Four small round housings on a camera gimbal need the same lid, to keep dust out and guide the leads; that makes 1.2 million a year.

Measure from the housing disc's face, on its axis. The disc is 17 mm across, with a tongue 5.2 mm wide that reaches 12.2 mm out on one side. Lugs or a ring on it, 14.9 mm across and about 0.85 high, can centre the lid. Inside, a rotor 14.2 mm across turns, with its top at 4.1 mm.

Up to five lead bundles, each 0.6 mm thick, come in along the tongue. As many as four go on over the rotor in a loose half turn and down its hollow axle, and must stay free through 100 degrees either way. Over one housing a fixed bridge crosses at 8.1 mm, and that housing may bounce 1.5 mm toward it. The lid carries no load.

With no load to carry, the lid can be thin PC-ABS, moulded with a plain core and gated on the rim. It is glued to the disc.

Height is the tight dimension. The bridge leaves 8.1 - 1.5 = 6.6 mm; the cap is 6.3 mm high with a 1.02 mm roof. That leaves about 1.2 mm over the rotor, so a 0.6 mm bundle can slide through its half turn without being pinched.

The outside matches the disc at 17 mm. Inside it is just under 15 mm across, which slips over the centring lugs with a few hundredths to spare and clears the rotor by about 0.3 mm or more.

A duct on one side follows the tongue out to 12 mm and slopes down toward its end. Its mouth is 2.8 mm wide and 1.4 high: four bundles side by side take 2.4 mm, and the fifth lies below them in a second layer.

CAD program (CadQuery, mm):

```python
"""Gimbal cap. z = 0 lies 1.6 mm (DISC_T) below the disc face that the brief measures from; the cap's rim sits on that face."""

import math
import cadquery as cq

POD_D = 17
DISC_T = 1.6
CAP_TOP = 7.9
DUCT_R = 12


def tan(degrees):
    return math.tan(math.radians(degrees))


def outline(points):
    """A closed profile (x, z, rounding); each corner is rounded from its rounding's length along both sides."""
    profile = cq.Workplane("XZ").moveTo(*points[0][:2])
    for k, (u, v, r) in enumerate(points[1:], 1):
        if r:
            spot = cq.Vector(u, v)
            back = cq.Vector(*points[k - 1][:2]) - spot
            on = cq.Vector(*points[(k + 1) % len(points)][:2]) - spot
            a = spot + back.normalized() * r
            b = spot + on.normalized() * r
            profile = profile.lineTo(a.x, a.y).tangentArcPoint((b.x, b.y), relative=False)
        else:
            profile = profile.lineTo(u, v)
    return profile.close()


DUCT_HALF = 2.6
CAP_WALL = 1.02


def cap_skin(wall=0):
    r, top = POD_D / 2 - wall, CAP_TOP - wall
    foot = DISC_T - bool(wall) * 0.5
    cup = outline(
        [(0, foot, 0), (r, foot, 0), (r - 0.1, top, 1 - 0.45 * wall), (0, top, 0)]
    ).revolve(360, (0, 0, 0), (0, 1, 0))
    duct = outline(
        [
            (5, foot, 0),
            (DUCT_R - wall, foot, 0),
            (DUCT_R - wall - 0.2, top - 2.6, 1),
            (r - 0.6, top - 0.15, 0.6),
            (5, top - 0.15, 0),
        ]
    ).extrude(3, both=True)

    # the duct's sides narrow upward by 1 degree
    width, height = 2 * (DUCT_HALF - wall), 9 - foot
    draft = height * tan(1)
    drafted = (
        cq.Workplane("XY", origin=(0, 0, foot))
        .rect(40, width)
        .workplane(offset=height)
        .rect(40 - 2 * draft, width - 2 * draft)
        .loft(ruled=True)
    )
    return cup.union(duct.intersect(drafted))


def cap_mouth():
    return cq.Workplane("XY").box(3, 2.8, 2.4, centered=(False, True, False)).translate((DUCT_R - 2, 0, DISC_T - 1))


def make_gimbal_cap():
    return cap_skin().cut(cap_skin(CAP_WALL)).cut(cap_mouth())


result = make_gimbal_cap()
```
